Lifted by this piece, a pool cleaner's dirt basket comes out with 1.5 kg of wet dirt, about 20 N in all; then it has to open by hand for emptying. The basket's rim measures 118 x 244 mm outside with 2.5 mm walls and stands 7 mm above a flange of 123 x 249. Below the middle of each short side is a hook, 10 mm wide, with its tip 126.3 mm from the centre and a flat underside 17.7 below the rim. Above the rim, ribs of the closed lid stop at 2.8 mm, 60 mm to either side of the centre, and at 2.5 over the short sides; the lid's ceiling slopes, and is at 19 or more within 12 mm of the long centre line, but falls to 9 or less at one long side. Water at 0.03 bar pushes the long walls outward, and air must escape as the cleaner sinks, through filter cloth of 104 x 50 mm; 20,000 a year.

Polypropylene bends often without cracking, which the two catches need. Each is a loop, 26 mm wide and 2.4 thick, that snaps over a hook with 1.3 mm of catch, after the strap's draft has taken 0.2. Pulling it off bends the 18 mm long straps to about 1.5% strain. In lifting, each loop carries 10 N, or one of them up to 20 N if the dirt lies at its end.

The plate is 2.5 mm thick, so the lid's ribs hold it down at the short sides. A T-shaped grip, 24 mm wide and 110 long, rises to 17 mm above the rim and fits below the ceiling; fingers hook under its lips.

The water would bow the long walls out from under a plain plate. Two skirts, 6 mm deep, therefore hold each long wall in a groove 2.9 mm wide. Two cloth panels are moulded in, one beyond each end of the grip, and let the air out. Four low ribs, 5 mm deep, stiffen the underside. Run from skirt to skirt, they would shut in three pockets with about 63 cm³ of air, which couldn't reach the cloth and would lift with 0.6 N. So each rib ends 10 mm from the skirts, and the air passes its ends on the way to the cloth. Two slides form the grip's lips.

CAD program (FreeCAD, mm):

```python
"""Basket cover."""

import math
import FreeCAD as App
import Part
from FreeCAD import Vector


def sin(angle):
    return math.sin(math.radians(angle))


def tan(angle):
    return math.tan(math.radians(angle))


SIDES = (-1, 1)  # right, left
DRAFT = 1
RIB_DRAFT = 0.6
BASKET_LENGTH = 118
BASKET_WIDTH = 244
BASKET_WALL = 2.5
BASKET_R = 10
MESH_THICK = 0.3
BAR = 5
BASKET_GRIP = 17
LOOP_DEPTH, LOOP_WIDTH, LOOP_THICK = 18, 26, 2.4  # the cover's catches
COVER_MESH = (104, 50)
COVER_MESH_Y = 89
GRIP_SIZE, GRIP_ROOF = (24, 110), 0.7
HOOK_WIDTH = 10
HOLD_DOWN_Y = 60


def outline(corners):
    """A wire through corners (u, v), or (u, v, radius) where they are round."""
    points, ends, edges = [Vector(c[0], c[1], 0) for c in corners], [], []
    for k, (p, corner) in enumerate(zip(points, corners)):
        a = (points[k - 1] - p).normalize()
        b = (points[(k + 1) % len(points)] - p).normalize()
        r, half = corner[2] if len(corner) > 2 else 0, math.degrees(a.getAngle(b)) / 2
        if r:
            middle = (a + b).normalize()
            ends.append((p + a * (r / tan(half)), p + middle * (r / sin(half) - r), p + b * (r / tan(half))))
        else:
            ends.append((p,))
    for this, following in zip(ends, ends[1:] + ends[:1]):
        if len(this) > 1:
            edges.append(Part.Arc(*this).toShape())
        if (following[0] - this[-1]).Length > 1e-6:
            edges.append(Part.LineSegment(this[-1], following[0]).toShape())
    return Part.Wire(edges)


def oblong(length, width, r=0, at=(0, 0)):
    return outline([(at[0] + u * length / 2, at[1] + v * width / 2, r) for u, v in ((-1, -1), (1, -1), (1, 1), (-1, 1))])


def prism(length, width, start, end, draft=0, r=0, at=(0, 0)):
    """An oblong at level start, extruded to level end and narrowing by the draft."""
    root = oblong(length, width, r, at).translated(Vector(0, 0, start))
    if not draft:
        return Part.Face(root).extrude(Vector(0, 0, end - start))
    inset = abs(end - start) * tan(draft)
    tip = oblong(length - 2 * inset, width - 2 * inset, r - inset if r else 0, at)
    return Part.makeLoft([root, tip.translated(Vector(0, 0, end))], True, True)


def slab(corners, y0=-200, y1=200):
    """A side view (x, z) extruded across the body."""
    face = Part.Face(outline(corners))
    face.rotate(Vector(0, 0, 0), Vector(1, 0, 0), 90)
    face.translate(Vector(0, y0, 0))
    return face.extrude(Vector(0, y1 - y0, 0))


def pair(shape):
    """The shape and its copy half a turn round."""
    return [shape, shape.rotated(Vector(0, 0, 0), Vector(0, 0, 1), 180)]


LOOP_Y = BASKET_WIDTH / 2 + BASKET_WALL + 0.3


def cover_plate():
    return prism(BASKET_LENGTH + 2 * BASKET_WALL, BASKET_WIDTH + 2 * BASKET_WALL, 0, BASKET_WALL, r=BASKET_R + BASKET_WALL)


def basket_grip():
    """A bar of T section, under whose lips the fingers hook; the cover falls away from it to both sides."""
    lip, edge, web_half = GRIP_SIZE[0] / 2, BASKET_LENGTH / 2 + BASKET_WALL, BASKET_WALL / 2
    half = [(edge, BASKET_WALL - 1), (edge, BASKET_WALL), (web_half, BASKET_WALL + GRIP_ROOF, 1), (web_half, BASKET_GRIP - 2.7, 1),
            (lip, BASKET_GRIP - 2.4, 0.8), (lip, BASKET_GRIP, 1.2)]
    section = half + [(-u, *rest) for u, *rest in half[::-1]]
    return slab(section).common(prism(400, GRIP_SIZE[1], 0, BASKET_GRIP + 1, DRAFT))


def strap(width, y0, y1, start, end, draft=0):
    return prism(width, y1 - y0, start, end, draft, at=(0, (y0 + y1) / 2))


def loop_slots():
    return pair(strap(HOOK_WIDTH + 2, LOOP_Y - 0.1, LOOP_Y + 10, -LOOP_DEPTH, BASKET_WALL + 1, -RIB_DRAFT))


cover = cover_plate().fuse(basket_grip()).removeSplitter()

# Each long wall of the basket is held between two skirts, so that the water can't bow it out from under the cover
inner, outer = BASKET_LENGTH / 2 - BASKET_WALL - 0.3, BASKET_LENGTH / 2 + 0.1
skirts = [[(inner, 0), (inner - 0.1, -4.5), (inner - 0.9, -6), (inner - 1.6, -6), (inner - 1.7, 0)],
          [(outer, 0), (outer + 0.1, -4), (outer + 1.4, -6), (outer + 2.2, -6), (outer + 2.3, 0)]]
pieces = []
for side in skirts:
    pieces += pair(slab(side).common(prism(400, 216, 0, -6, DRAFT)))
cover = cover.multiFuse(pieces).removeSplitter()

# Two mesh windows let the air out as it sinks; ribs, and two loops that a finger pulls off the basket's hooks
for side in SIDES:
    y = side * COVER_MESH_Y
    cover = cover.cut(prism(*COVER_MESH, 0, MESH_THICK, r=3, at=(0, y)))
    for x in (-(COVER_MESH[0] - BAR) / 4, (COVER_MESH[0] - BAR) / 4):
        cover = cover.cut(prism((COVER_MESH[0] - 3 * BAR) / 2, COVER_MESH[1] - 2 * BAR, 0, BASKET_WALL, -3, r=3, at=(x, y)))

rib_end = inner - 1.7 - 10  # short of the skirts, so that the air between the ribs reaches the windows
ribs = [prism(2 * rib_end, 1.4, 0, -5, RIB_DRAFT, at=(0, y)) for y in (-HOLD_DOWN_Y, -20, 20, HOLD_DOWN_Y)]
loops = pair(strap(LOOP_WIDTH, LOOP_Y - 1, LOOP_Y + LOOP_THICK, 0, BASKET_WALL))
loops += pair(strap(LOOP_WIDTH, LOOP_Y, LOOP_Y + LOOP_THICK, 0, -LOOP_DEPTH - 6, RIB_DRAFT))
cover = cover.multiFuse(ribs + loops).removeSplitter()
for slot in loop_slots():
    cover = cover.cut(slot)

result = cover.removeSplitter()
Part.show(result)
```
